Two air vents in the white ASA canopy of a crop sprayer each need a cover that lets air through and holds a membrane against spray mist. The canopy's outside is a cone of 169.5 mm radius at the rim, narrowing upward by 3 degrees; its wall is up to 2 mm thick, and the vent is a round-ended opening of 68 x 22 mm, long side level, cut straight through with its centre 23 mm above the rim. The membrane, 64.8 x 18.8 mm with round ends and 0.3 mm thick, sticks to the back of the cover inside the opening. It sees sun and crop chemicals but no load beyond handling, and 600 are needed a year.

ASA stands the sun and bonds well to a canopy of the same plastic. At 600 a year a small two-plate mould is reasonable.

The face is 1.5 mm thick and follows the canopy's cone, so it lies flat for bonding. It measures 74 x 28 mm, which leaves a 3 mm rim all round the opening. A 1 mm lip reaches 1.5 mm into the opening with 0.3 mm of play. It centres the cover, stays short of the canopy's inner face, and frames the membrane.

Six slots of 26 x 3 mm, in two columns of three, give about 456 mm² of air. The bars between them are 2.5 mm, and 3 mm in the middle, which supports the membrane. Slots and lip all run in one direction, so the mould opens without slides.

The model, in build123d:

```python
"""Vent grille."""

import math
from build123d import *

def cos(a):
    return math.cos(math.radians(a))


def tan(a):
    return math.tan(math.radians(a))


CANOPY_H, CANOPY_R, CANOPY_T, CANOPY_DRAFT = 78.5, 167.5, 1.8, 3
SKIN = CANOPY_T + 0.2  # what lies on the free side of the formed sheet allows for its thickest
SHOULDER_R, CROWN_R, CROWN_H, CROWN_BLEND = 24, 116, 13, 40
VENT_Z = 23
VENT_L = 68
VENT_H = 22
GRILLE_RIM, GRILLE_T, GRILLE_LIP, GRILLE_PLAY, LOUVRE_W, LOUVRE_PITCH = 3, 1.5, 1, 0.3, 3, 5.5


def canopy_section(out, below=0):
    """The room under the canopy, grown by out."""
    r, h = CANOPY_R + out / cos(CANOPY_DRAFT), CANOPY_H + out
    crown = (CROWN_R ** 2 + CROWN_H ** 2) / (2 * CROWN_H)
    centre = CANOPY_H + CROWN_H - crown
    foot = math.sqrt((crown + out) ** 2 - (h - centre) ** 2)
    with BuildSketch(Plane.XZ) as sketch:
        with BuildLine():
            Polyline((0, h + CROWN_H), (0, -below), (r + below * tan(CANOPY_DRAFT), -below), (r - h * tan(CANOPY_DRAFT), h), (foot, h))
            RadiusArc((foot, h), (0, h + CROWN_H), -(crown + out))
        make_face()
        fillet(sketch.vertices().sort_by_distance((r, h, 0))[0], SHOULDER_R + out)
        fillet(sketch.vertices().sort_by_distance((foot, h, 0))[0], CROWN_BLEND - out)
    return sketch.sketch


with BuildPart() as grille:
    with BuildSketch(Plane.YZ):
        with Locations((0, VENT_Z)):
            SlotOverall(VENT_L + 2 * GRILLE_RIM, VENT_H + 2 * GRILLE_RIM)
    extrude(amount=2 * CANOPY_R)
    revolve(canopy_section(SKIN), Axis.Z, mode=Mode.SUBTRACT)
    with BuildSketch(Plane.YZ):
        with Locations((0, VENT_Z)):
            for inset, mode in ((GRILLE_PLAY, Mode.ADD), (GRILLE_PLAY + GRILLE_LIP, Mode.SUBTRACT)):
                SlotOverall(VENT_L - 2 * inset, VENT_H - 2 * inset, mode=mode)
    extrude(amount=2 * CANOPY_R)
    revolve(canopy_section(SKIN + GRILLE_T), Axis.Z, mode=Mode.INTERSECT)
    revolve(canopy_section(SKIN - GRILLE_T), Axis.Z, mode=Mode.SUBTRACT)
    with BuildSketch(Plane.YZ):
        with Locations((0, VENT_Z)):
            with GridLocations(VENT_L / 2 - 5, LOUVRE_PITCH, 2, 3):
                SlotOverall(VENT_L / 2 - 8, LOUVRE_W)
    extrude(amount=2 * CANOPY_R, mode=Mode.SUBTRACT)

result = grille.part
```
